Thirteen motor and encoder cables leave a control cabinet through a window in its back wall. This plate closes the window from outside and carries their glands. Millimetres from the window's middle, seen from the front: x to the right, z up.

- Window: 516 × 86. Round it lies a flat rubber gasket, 560 × 130 outside.
- The wall is painted. It has ten M5 threads: five columns 134.5 apart, two rows 108 apart.
- Encoder cables, M16 glands, 20 across flats: z 18, x −228, −143, −58, −27.5, 27, 112, 197.
- Motor cables, M20 glands, 24 across flats: z −17, x −197.5, −112.5, −27.5, 57.5, 142.5, 227.5.
- The motor cables' screens are earthed through their brass glands and this plate.
- The glands are fitted before the plate goes on.
- Oil mist and grinding dust outside; IP54.
- 150 a year.

Besides closing the window, this plate is part of the earth path of six motor cables' screens, and that decides the finish. It is laser cut from 2 mm galvanised DX51D and left unpainted: a brass gland seated on bare zinc connects its cable's screen, while paint would cut it off. The rubber gasket keeps the plate off the painted wall, so from the plate the path goes on only through the ten screws. Their heads sit on bare zinc; the wall's M5 threads must be kept free of paint too.

The outline is the gasket's, 560 × 130 mm, so the plate laps the window by 22 mm all round. The ten 5.5 mm screw holes run along the middle of that lap, with 8 mm of rubber on each side of a hole.

Gland holes are 16.3 and 20.3 mm, 0.3 mm over the threads: the glands go through freely and their locknuts hold them. The closest pair are two M16 glands 30.5 mm apart. A nut 20 mm across flats is 23.1 mm over its corners, so 7.4 mm remain between them even when the corners face each other.

The plate is flat, with no bends, so the gasket lies against it all round. The rubber is squeezed most at the screws and least midway between them, up to 67 mm away, because the 2 mm sheet bends a little there.

The part in OpenSCAD (millimetres):

```openscad
// Gland plate, from the window's middle: y here is the brief's z, and the outer face lies on z = 0.

$fn = 96;

SHEET = 2;
GLAND_PLATE_AT = [123, 1217];  // the window's middle, from the cabinet's middle and its underside
GLAND_PLATE_SIZE = [560, 130];
GLAND_PLATE_LAP = 22;
ENCODER_GLAND = [-18.5, 1235];  // x from the middle of the motor's drive in the cabinet, height from the cabinet's underside
MOTOR_GLAND = [12, 1200];
GLAND_PLAY = 0.3;
DRIVE_PITCH = 85;
DRIVE_X = [for (k = [0:5]) -86.5 + k * DRIVE_PITCH];
CLEAR_M5 = 5.5;  // ISO 273
CORNER_R = 6;

function grid(nx, dx, ny = 1, dy = 0) =
    [for (i = [0:nx - 1], j = [0:ny - 1]) [(i - (nx - 1) / 2) * dx, (j - (ny - 1) / 2) * dy]];

GLAND_PLATE_SCREWS = grid(5, (GLAND_PLATE_SIZE[0] - GLAND_PLATE_LAP) / 4,
                          2, GLAND_PLATE_SIZE[1] - GLAND_PLATE_LAP);
ENCODER_GLANDS = concat(
    [for (x = DRIVE_X) [x + ENCODER_GLAND[0], ENCODER_GLAND[1]]],
    [[DRIVE_X[2] + MOTOR_GLAND[0], ENCODER_GLAND[1]]]
);
MOTOR_GLANDS = [for (x = DRIVE_X) [x + MOTOR_GLAND[0], MOTOR_GLAND[1]]];

// Rectangle with corners of radius r.
module pad(size, r) {
    offset(r = r)
        square([size[0] - 2 * r, size[1] - 2 * r], center = true);
}

module holes(d, at) {
    for (p = at)
        translate(p)
            circle(d = d);
}

linear_extrude(height = SHEET)
    difference() {
        pad(GLAND_PLATE_SIZE, CORNER_R);
        holes(CLEAR_M5, GLAND_PLATE_SCREWS);
        translate(-GLAND_PLATE_AT) {
            holes(16 + GLAND_PLAY, ENCODER_GLANDS);  // gland hole M16
            holes(20 + GLAND_PLAY, MOTOR_GLANDS);  // gland hole M20
        }
    }
```
